An underwater camera looks out through a flat glass window. The sea's pressure holds the glass on its seat at depth; on deck something else must keep it in.

Datum: z = 0 at the outer face of the glass, positive outward.

- Window: 52 mm diameter, 10 mm thick, flush with the housing's end.
- Housing: male thread M60 × 1 from z = -12 to 0, and a 62 mm shoulder at z = -15.
- The lens front is 11 mm behind z = 0, and needs a clear view of 100° across.
- The glass must not be chipped, and must come out for cleaning without special tools.
- Sea water, beside anodised aluminium.
- One per vehicle, 40 a year.

The piece carries almost no load, since the sea seats the glass by itself. That lets me choose acetal: it won't chip the window, and it forms no galvanic pair with the housing.

It is a ring nut turned from 70 mm bar, 66 mm outside and 18 mm long. The M60 × 1 thread engages over 9 mm, and a short relief follows it. The skirt ends 2 mm before the housing's shoulder, so the lip is sure to meet the end face first.

The lip is 5 mm thick and leaves a 44 mm opening, which covers the glass by 4 mm all round. With a 2 mm chamfer at its front, the view from the middle of the lens is about 112°. The plain round outside is turned by hand.

The model, in CadQuery:

```python
"""Camera bezel. Here z runs outward from the back of the camera's housing, so the outer face of the glass lies at z = 125."""

import cadquery as cq

CAMERA_L = 128


def make_camera_bezel():
    end = CAMERA_L - 3
    front = CAMERA_L + 2
    # Half section (radius, z), chamfers included
    profile = [
        (30, end - 13 + 0.8),
        (30 + 0.8, end - 13),
        (33 - 0.5, end - 13),
        (33, end - 13 + 0.5),
        (33, front - 2),
        (33 - 2, front),
        (22 + 2, front),
        (22, front - 2),
        (22, end),
        (30.25, end),
        (30.25, end - 3),
        (30, end - 3),
    ]
    return cq.Workplane("XZ").polyline(profile).close().revolve(360, (0, 0, 0), (0, 1, 0))


result = make_camera_bezel()
```
